A gripper reports "open" and "closed" through two small proximity switches, each in its own holder on the housing's flat front. Sizes in mm from the line through the holder's two M3 threads, which are 9 apart, one above the other, and 6 deep.

- Switch: plain 4 mm barrel, upright, axis 5.5 in front of the housing. It is pushed in or out to set its height.
- Its axis must be settable anywhere from 3.5 to 13.5 to one side of the threads, with 1 to spare at each end.
- A 10 mm hose fitting, centred 10 to the other side, must stay free when the switch is at 13.5.
- Nothing may stand out more than 18 from the housing.
- Set on site with hexagon keys.
- Light duty: vibration and cable pull.
- Dry, dusty, 5 to 60 °C. 2,000 a year, the same piece left and right.

Near the 3.5 mm setting the barrel stands over the fixing screws, so their heads must pass beneath it. The barrel begins 5.5 - 2 = 3.5 mm from the housing. Low button heads on a 1.5 mm floor reach 3.15 mm, which clears it.

Two slots, 3.4 mm wide and 12 between centres, give the 10 mm of setting plus 1 at each end. The recesses above them, 6.2 mm wide, are open to the front for the key. At the far setting the block ends 1 mm short of the hose fitting.

The block, 25 x 18 x 11 mm, is milled from 6061-T6 and anodised. The 4 H7 bore is reamed while the block is solid, before the recesses cut into it. A 1 mm slit runs from the end beside the bore to 10 mm past the bore's axis, so that the upper half can spring when an M3 screw clamps the barrel. With that screw's head the holder stands out 14 mm. Apart from the bore's lead-in it is symmetrical top to bottom, so it fits either side.

The part in CadQuery (millimetres):

```python
"""Sensor bracket. It lies on its seat; the origin is under the middle of the switch's bore."""

import cadquery as cq

M3 = (3, 0.5, 2.5)
M3_CLEAR = 3.4
LEAD_IN = 0.3
STROKE = 10  # the switch's range of setting, from 3.5 to 13.5 beside the threads
BRACKET_X = 20  # from the gripper's middle to the threads
BRACKET_PITCH = 9
FLAG_X = 23.5  # from the gripper's middle to the switch's axis at the 3.5 setting
BRACKET_L, BRACKET_W, BRACKET_T, BRACKET_NOSE, CLAMP_X = 25, 18, 11, 7.5, 4.6
SWITCH_D = 4  # H7, for a plain 4 mm barrel to IEC 60947-5-2; a key passes it to the fixing screws at every setting from 3.5 to 13.5
SWITCH_OVERRUN = 1  # a switch can be set so far past each end of that range
SLOT_L, SLOT_X = STROKE + 2 * SWITCH_OVERRUN, BRACKET_X - FLAG_X - STROKE / 2  # between centres, and its middle
RECESS_W, RECESS_FLOOR = 6.2, 1.5  # sinks the fixing screws' heads, so that the switch passes over them
RECESS_X = SLOT_X + SLOT_L / 2  # centre of its round end
SLIT_W, SLIT_X = 1, -10  # the slit runs on past the bore, so that the upper jaw springs

bracket = cq.Workplane(origin=(BRACKET_NOSE - BRACKET_L, 0, 0)).box(
    BRACKET_L, BRACKET_W, BRACKET_T, centered=(False, True, False)
)

# Bore for the switch, slit out to the end
bracket = (
    bracket.faces("<Y")
    .workplane(origin=(0, 0, BRACKET_T / 2))
    .hole(SWITCH_D)
    .faces("<Y")
    .edges("%CIRCLE")
    .chamfer(LEAD_IN)
)
slit = cq.Workplane(origin=(SLIT_X, 0, BRACKET_T / 2)).box(
    BRACKET_L, BRACKET_W, SLIT_W, centered=(False, True, True)
)
bracket = bracket.cut(slit)

# Two fixing slots, each in the floor of a recess that runs out at the far end
slots = (
    cq.Workplane(origin=(SLOT_X, 0, 0))
    .rarray(1, BRACKET_PITCH, 1, 2)
    .slot2D(SLOT_L + M3_CLEAR, M3_CLEAR)
    .extrude(RECESS_FLOOR)
)
recesses = (
    cq.Workplane(origin=(RECESS_X - BRACKET_L / 2, 0, RECESS_FLOOR))
    .rarray(1, BRACKET_PITCH, 1, 2)
    .slot2D(BRACKET_L + RECESS_W, RECESS_W)
    .extrude(BRACKET_T)
)
bracket = bracket.cut(slots).cut(recesses)

# The clamp screw's hole, which is tapped under the slit
bracket = (
    bracket.faces(">Z")
    .workplane(origin=(CLAMP_X, 0, 0))
    .cboreHole(M3[0], M3_CLEAR, BRACKET_T / 2)
)

result = bracket
```
